Between the forearm's nose and the wrist's adapter there is a gap of 50 mm that needs filling by a rigid, centred piece.

Datum is the nose's machined face, 296 across, with a recess of 226 H7, 6 deep. It has 24 M8 threads on a 260 circle, the first on the horizontal. The adapter's face is also 296 across, with a bore of 236, and its M8 screws, class 12.9, run through this piece into the nose. Their heads lie in counterbores 15 wide and 10 deep in the adapter, which is aluminium 6061. A 50 mm drive tube turns in the middle, and the wrist's reducer ends 61 from the datum. The heads of its 18 M10 screws stand out 10 more, to 51 from the datum, and turn with the wrist inside a circle of 196.

The joint passes 8.7 kN m of twist at peak, and about 6 kN m of bending from payload and wrist. Mass out here costs us at two axes. It gets hosed down. 200 a year.

The stresses are small. A ring of 296 outside and 200 inside has a section modulus of about 2 million mm³, so 6 kN m bends it at 3 MPa. That lets me use aluminium 6061, at about 5 kg where steel would weigh nearly three times as much.

It is turned from thick tube. A spigot 5 deep on each side does the centring: 225.94 in the nose's recess and 235.94 in the adapter's bore, 0.06 loose in each. The second one ends at 55, 6 short of the reducer's back face. The reducer's screw heads reach 4 into it, and turn 2 clear of the 200 bore.

The twist goes by friction. With 25 kN in each of the 24 screws, 0.15 of friction and 130 mm of radius, the faces carry 11.7 kN m. So the holes are plain 9 mm clearance holes, with 7 mm or more of flat face between them and the spigots.

Under bare heads the adapter wouldn't hold those 25 kN for long. A bare head, 12.3 across on a 9 mm hole, presses its aluminium with about 450 MPa, and that yields at about 275. So the screws get hardened washers 16 x 1.6 under their heads, which bring the pressure down to about 230 MPa. The washers don't go into counterbores 15 wide, and I'm asking the adapter's designer to make them 17. That leaves 3.5 of wall to the M10 threads between them. Washer and head are 9.6 high together, so the depth of 10 can stay, and the screws, 110 long, still reach 18.4 into the nose. The 11.7 kN m can be counted on only with the washers in place. The ring itself is the same either way. The outer edges are chamfered by 1.5, and the ring is painted on its rim only. Paint on the end faces would creep and cost the screws their load, and on the spigots it would use up the play. A thin bead of liquid sealant on each face, outside the screws, keeps the water out.

The model, in build123d:

```python
"""Spacer ring."""

import math
from dataclasses import dataclass, replace
from build123d import *

PITCH = {3: 0.5, 4: 0.7, 5: 0.8, 6: 1, 8: 1.25, 10: 1.5, 12: 1.75, 16: 2, 20: 2.5, 24: 3, 30: 3.5}  # ISO 261
CLEARANCE = {3: 3.4, 4: 4.5, 5: 5.5, 6: 6.6, 8: 9, 10: 11, 12: 13.5, 16: 17.5, 20: 22, 24: 26}  # ISO 273
CAP_HEAD = {3: (5.5, 2.5), 4: (7, 3), 5: (8.5, 4), 6: (10, 5), 8: (13, 6), 10: (16, 8), 12: (18, 10), 16: (24, 14), 20: (30, 17)}  # ISO 4762: head, key
PLAY = 0.06
CUT = Mode.SUBTRACT


def on_x(x, y=0, z=0, way=1):
    """A plane square to X; its own axes are Y and (for way = 1) Z."""
    return Plane((x, y, z), (0, 1, 0), (way, 0, 0))


def on_z(z, x=0, y=0, way=1):
    """A plane square to Z; its own axes are X and (for way = 1) Y."""
    return Plane((x, y, z), (1, 0, 0), (0, 0, way))


def polar(radius, angle):
    return radius * math.cos(math.radians(angle)), radius * math.sin(math.radians(angle))


def pitch_circle(d, count, start=None):
    return [polar(d / 2, (180 / count if start is None else start) + 360 * k / count) for k in range(count)]


def rounded(before, corner, after):
    """A corner (u, v), or the start, middle and end of the arc at a corner (u, v, radius)."""
    at = Vector(*corner[:2])
    if len(corner) < 3 or not corner[2]:
        return [at]
    a, b = (Vector(*before[:2]) - at).normalized(), (Vector(*after[:2]) - at).normalized()
    half, r = math.radians(a.get_angle(b)) / 2, corner[2]
    return [at + a * (r / math.tan(half)), at + (a + b).normalized() * (r / math.sin(half) - r), at + b * (r / math.tan(half))]


def outline(shape, plane=Plane.XY):
    """A sketch on the plane: a diameter, or a list of corners."""
    if isinstance(shape, (int, float)):
        return Face(Wire.make_circle(shape / 2, plane))
    corners = [rounded(shape[k - 1], p, shape[(k + 1) % len(shape)]) for k, p in enumerate(shape)]
    edges = []
    for corner, following in zip(corners, corners[1:] + corners[:1]):
        if len(corner) > 1:
            edges.append(Edge.make_three_point_arc(*corner))
        if (following[0] - corner[-1]).length > 1e-6:
            edges.append(Edge.make_line(corner[-1], following[0]))
    return plane * Face(Wire(edges))


def turned(profile, plane=Plane.XY, mode=Mode.ADD):
    """Revolves corners (radius, height) about the plane's normal."""
    revolve(outline(profile, Plane(plane.origin, plane.x_dir, -plane.y_dir)), Axis(plane.origin, plane.z_dir), mode=mode)


def ring(bore, d, z0, z1, edge=0):
    """The profile of a ring or disc, its edges chamfered."""
    a, b = bore / 2, d / 2
    if not edge:
        return [(a, z0), (b, z0), (b, z1), (a, z1)]
    inside = [(a + edge, z1), (a, z1 - edge), (a, z0 + edge), (a + edge, z0)] if a else [(0, z1), (0, z0)]
    return [(b - edge, z0), (b, z0 + edge), (b, z1 - edge), (b - edge, z1), *inside]


@dataclass(frozen=True)
class Holes:
    """Holes that go in against the plane's normal. kind: "through", "tapped", "tapped through", "reamed" or "reamed blind"."""
    plane: Plane
    points: list
    d: float
    depth: float
    kind: str = "through"
    fine: float = 0  # the pitch of a fine thread

    @property
    def pitch(self):
        return self.fine or PITCH[self.d]

    @property
    def drill_d(self):
        return round(self.d - self.pitch, 1) if "tapped" in self.kind else self.d

    @property
    def drill_depth(self):
        return self.depth + 3 * self.pitch if self.kind == "tapped" else self.depth

    @property
    def blind(self):
        return self.kind in ("tapped", "reamed blind")


@dataclass(frozen=True)
class Seat:
    """A milled face, bore or counterbore: all that stands on the plane within shape is cut away, up to height. clear: the diameter that is open already."""
    plane: Plane
    shape: object
    height: float
    clear: float = 0
    points: tuple = ((0, 0),)
    fit: bool = False  # H7


@dataclass(frozen=True)
class Bolts:
    """A bolted joint. The plane is the joint's face, with its normal toward the heads."""
    plane: Plane
    points: list
    m: int
    grip: float
    length: int
    standard: str = "ISO4762"

    def through(self, above=0):
        return Holes(self.plane.offset(self.grip + above), self.points, CLEARANCE[self.m], self.grip + above)

    def tapped(self, wall=0):
        return Holes(self.plane, self.points, self.m, wall or self.length - self.grip + 2 * PITCH[self.m], "tapped through" if wall else "tapped")

    def counterbores(self, depth, d=0):
        return Seat(self.plane.offset(self.grip), d or CAP_HEAD[self.m][0] + 2, depth, points=self.points)

    def moved(self, place):
        return replace(self, plane=Plane(place * self.plane.location))


def drill(table):
    for holes in table:
        r, core = holes.d / 2, holes.drill_d / 2
        run_out = [(core, -holes.depth), (core, -holes.drill_depth)] if holes.kind == "tapped" else []
        with BuildPart(mode=Mode.PRIVATE) as hole:
            turned([(0, 0), (r, 0), (r, -holes.depth), *run_out, (0, -holes.drill_depth - 0.6 * core * holes.blind)])
        add([holes.plane.location * Pos(*p) * hole.part for p in holes.points], mode=CUT)


def mill(table):
    for seat in table:
        extrude([outline(seat.shape, Plane(seat.plane.location * Pos(*p))) for p in seat.points], seat.height, dir=seat.plane.z_dir, mode=CUT)


@dataclass(frozen=True)
class Reducer:
    kind: str
    ratio: int
    rated: int  # N m; it bears 2.5 times as much while speeding up
    kg: int
    length: int
    case: int
    carrier: int
    flange: tuple  # diameter, depth of its front and of its back
    case_screws: tuple  # circle, count, thread, length
    carrier_screws: tuple  # circle, count, thread, length, grip (0: they pass through the carrier)
    recess: tuple  # diameter and depth of the pilot in the carrier's face
    input_d: int
    marks: tuple = (0, 0)  # the angles of the mastering notches in case and carrier

    @property
    def name(self):
        return f"{self.kind} {self.ratio}:1, {self.rated / 1000:g} kN m, with main bearings, seals and zero marks"

    @property
    def rim(self):
        """The depth of the main bearings' section, and their width."""
        return round(0.045 * self.case), round(0.16 * self.length)

    @property
    def crank_r(self):
        return round((self.input_d + self.carrier) / 4 - 0.05 * self.carrier)

    @property
    def holder_seat(self):
        """The floor of the slot across the flange's rim that lines up a gauge holder."""
        return on_x(1 - self.flange[0] / 2, 0, -sum(self.flange[1:]) / 2, -1)

    def case_bolts(self):
        circle, count, m, length = self.case_screws
        return Bolts(on_z(-self.flange[2]), pitch_circle(circle, count), m, self.flange[2] - self.flange[1], length)

    def carrier_bolts(self):
        circle, count, m, length, grip = self.carrier_screws
        return Bolts(on_z(0, way=1 if grip else -1), pitch_circle(circle, count), m, grip or self.length, length)


A4_GEAR = Reducer("hollow cycloidal reducer", 121, 3500, 24, 82, 236, 206, (282, 23, 43), (260, 24, 10, 40), (180, 18, 10, 100, 0), (124, 16), 64)
NOSE_D = 296
NOSE_PILOT = 226
SPACER_L = 50
ADAPTER_BOLTS = Bolts(on_z(0), pitch_circle(A4_GEAR.case_screws[0], 24, 0), 8, 2 * SPACER_L - 10, 110)
SPACER_PROFILE = [(100, -5), (NOSE_PILOT / 2 - 1, -5), ((NOSE_PILOT - PLAY) / 2, -4), ((NOSE_PILOT - PLAY) / 2, 0), *ring(0, NOSE_D, 0, SPACER_L, 1.5)[:4],
                  ((A4_GEAR.case - PLAY) / 2, SPACER_L), ((A4_GEAR.case - PLAY) / 2, SPACER_L + 4), (A4_GEAR.case / 2 - 1, SPACER_L + 5), (100, SPACER_L + 5)]  # a spigot into the arm, and one into the adapter
SPACER_HOLES = [Holes(on_z(SPACER_L), ADAPTER_BOLTS.points, CLEARANCE[8], SPACER_L)]
profile = SPACER_PROFILE
holes = SPACER_HOLES
seats = ()
slots = ()

with BuildPart() as piece:
    turned(profile)
    for d, z0, z1 in slots:
        turned(ring(d, 2 * d, z0, z1), mode=CUT)
    mill(seats)
    drill(holes)

result = piece.part
```
